A cap closes the service opening on the outer corner of a robot's shoulder housing.

The housing is a Ø176 elbow; one leg points down and one along +X. Its outer corner radius is 79.2 mm. The cap's frame lies at x = -15.4, z = 25.5 from the crossing of the axes, with its normal leaning 41° from vertical toward -X.
- Opening: in the frame's base plane an oval of 190 x 103 mm, flaring outward by 32°.
- Seat: 3.6 mm under the housing's skin, 7 mm wide.
- Foam gasket, 3 x 3 mm, to be squeezed to 2; it pushes back with 40 kPa.
- Four lugs to catch under, each with a straight edge 15 mm wide. Their lower edges, rounded: 84 and 83 mm out on the long axis at heights -8 and -9; 55 mm out on the short axis at +15.
- A notch in the rim takes a screwdriver.
- No visible screws. IP65, daylight, cleaning agents.
- 2,000 a year.

Without screws, the cap has to snap in, hold the gasket down and still come off. I mould it in ASA, which bears daylight and bends enough for hooks.

The shell follows the elbow's skin. Its underside lies 1.6 mm below the skin, so 2 mm remain over the seat for the squeezed gasket. The border stands 0.25 mm above the skin and the oval middle 0.8 mm, which makes the wall 1.85 and 2.4 mm. The edge keeps 0.5 mm of play inside the opening.

The gasket is about 500 mm long and pushes back with about 60 N, or 15 N for each of four hooks. Each hook is 14 mm wide with a 1.8 mm neck, and its barb reaches 0.8 mm under the lug. The barbs are ramped on both faces. They spring in when pushed, and let go when the rim is levered up at the notch.

The part in FreeCAD (millimetres):

```python
"""Large cap."""

import math
import FreeCAD as App
import Part
from FreeCAD import Vector

UPPER_ARM_OFFSET = 258
SEAM_GAP = 1
OUTER_CORNER, INNER_CORNER = 0.9, 0.13  # radii of a housing's bend, in housing radii
CAP_CENTRE, CAP_HALF_AXES, CAP_RISES = (-0.175, 0, 0.29), (1.08, 0.75), (0, 0.26)  # in housing radii; the rim rises at the ends of the short axis
CAP_TILT, CAP_FLARE = 41, 32
CAP_PROUD = 0.8
CAP_SUNK = 1.6
CAP_PLAY = 0.5
CAP_PANEL, CAP_EDGE = (1, 0.68), 0.25  # half axes of the raised middle, in housing radii; height of the border over the housing
HOOK_WIDTH, HOOK_TURNS = 0.16, (0, 90, 180, 270)  # in housing radii; one at each end of both axes
HOOK_BARB, HOOK_NOTCH, HOOK_NOSE, HOOK_LUG, HOOK_PLAY = 0.8, 4.5, 3.5, 5, 0.1
HOOK_RAMP = 55  # of a barb's holding face, against the way the cap comes off
LUG_STOCK = 0.8

R = 88  # outside of the housing
RIM = 5  # the gear's bright flange between housing and band
WALL = 10
LEDGE = 7  # under the cap's edge
HOOK = 1.8  # neck of the cap's hooks
Z_OUT = -RIM - SEAM_GAP

# Origin where the housing's two axes cross. The main leg opens toward -Z, the side leg toward +X.
BASE_SIDE = 114
MAIN, SIDE = UPPER_ARM_OFFSET - BASE_SIDE + Z_OUT, 126

CAP_PLANE = App.Placement(Vector(*CAP_CENTRE) * R, App.Rotation(Vector(0, 1, 0), -CAP_TILT))


def cos(degrees):
    return math.cos(math.radians(degrees))


def sin(degrees):
    return math.sin(math.radians(degrees))


def ellipse(x_radius, y_radius, z=0):
    return Part.Wire(Part.Ellipse(Vector(0, 0, z), x_radius, y_radius).toShape())


def bend_body(depth=0):
    """The bent body of a capped housing, `depth` under its skin."""
    r, outer, inner = R - depth, OUTER_CORNER * R - depth, INNER_CORNER * R + depth
    rows = [((-r, 0, -MAIN), (r, 0, -MAIN))]
    rows += [((outer - r - outer * cos(a), 0, r - outer + outer * sin(a)), (r + inner - inner * cos(a), 0, inner * sin(a) - r - inner)) for a in range(0, 91, 10)]
    rows += [((SIDE, 0, r), (SIDE, 0, -r))]
    sections = []
    for a, b in ((Vector(*a), Vector(*b)) for a, b in rows):
        across, y = b - a, Vector(0, 1, 0)
        section = ellipse(max(across.Length / 2, r), r)
        section.Placement = App.Placement((a + b) * 0.5, App.Rotation(across, y, across.cross(y), "ZXY"))
        sections.append(section)
    main_leg = Part.makeLoft(sections[:2], True, True)
    bend = Part.makeLoft(sections[1:-1], True, False, False, 8)
    side_leg = Part.makeLoft(sections[-2:], True, True)
    return main_leg.fuse(bend).fuse(side_leg)


def cap_oval(inset):
    """The oval funnel that outlines a cap, `inset` inside its edge."""
    ovals = []
    for height in (-0.2 * R, 0.9 * R):
        halves = [half * R - inset + (height - rise * R) * sin(CAP_FLARE) / cos(CAP_FLARE) for half, rise in zip(CAP_HALF_AXES, CAP_RISES)]
        ovals.append(ellipse(*halves, height))
    return Part.makeLoft(ovals, True, True)


def on_cap(shape):
    """A shape of the housing, in the frame of its cap."""
    return shape.transformed(CAP_PLANE.inverse().toMatrix())


def on_oval(turn, inset, depth):
    """Where the cap's funnel, `inset` inside its edge, lies `depth` under the skin: toward +Y of the cap's frame, turned by `turn`."""
    axis = int(turn % 180 == 0)
    start = Vector(0, CAP_HALF_AXES[axis] * R - inset, CAP_RISES[axis] * R)
    way = Vector(0, sin(CAP_FLARE), cos(CAP_FLARE)) * R
    wall = Part.LineSegment(start - way, start + way).toShape()
    body = on_cap(bend_body(depth)).rotated(Vector(0, 0, 0), Vector(0, 0, 1), -turn)
    return max((v.Point for v in wall.common(body).Vertexes), key=lambda p: p.z)


def hook_notch():
    """From a barb's tip along its ramp, up the neck, and out over the lug."""
    slope = cos(HOOK_RAMP) / sin(HOOK_RAMP)
    return (HOOK_BARB, -slope * HOOK_BARB), (-HOOK_PLAY, slope * HOOK_PLAY), (-HOOK_PLAY, HOOK_NOTCH - 1.5), (HOOK_BARB, HOOK_NOTCH)


def cap_hooks():
    """Four spring hooks snap under the housing's lugs. Their barbs are ramped both ways, so they let go when the rim is levered up at the notch"""
    back, top = -HOOK_PLAY - HOOK, 32
    profile = [(back - 0.35, top), (back, -HOOK_NOSE), (-HOOK_PLAY - 0.1, -HOOK_NOSE), (HOOK_BARB, -1), *hook_notch(), (HOOK_BARB + 0.3, top)]
    points = [Vector(-R, y, z) for y, z in profile]
    hook = Part.Face(Part.makePolygon(points + points[:1])).extrude(Vector(2 * R, 0, 0))

    high = HOOK_WIDTH * R / 2
    low = high - (top + HOOK_NOSE) * math.tan(math.radians(1))
    points = [Vector(x, -R, z) for x, z in ((-low, -HOOK_NOSE), (low, -HOOK_NOSE), (high, top), (-high, top))]
    hook = hook.common(Part.Face(Part.makePolygon(points + points[:1])).extrude(Vector(0, 2 * R, 0)))

    hooks = []
    for turn in HOOK_TURNS:
        # The middle of each lug's lower edge, with +Y into the lug
        tip = on_oval(turn, LEDGE, WALL + HOOK_LUG)
        catch = Vector(0, round(tip.y + LUG_STOCK, 1), round(tip.z, 1))
        hooks.append(hook.translated(catch).rotated(Vector(0, 0, 0), Vector(0, 0, 1), turn))
    return Part.makeCompound(hooks).common(on_cap(bend_body(CAP_SUNK / 2)))


def cap_dome():
    panel = Part.Face(ellipse(*(half * R for half in CAP_PANEL))).extrude(Vector(0, 0, R))
    return panel.common(on_cap(bend_body(-CAP_PROUD))).fuse(on_cap(bend_body(-CAP_EDGE)))


cap = cap_dome().common(cap_oval(CAP_PLAY))
cap = cap.cut(on_cap(bend_body(CAP_SUNK)))
cap = cap.fuse(cap_hooks()).removeSplitter()

result = cap
Part.show(result)
```
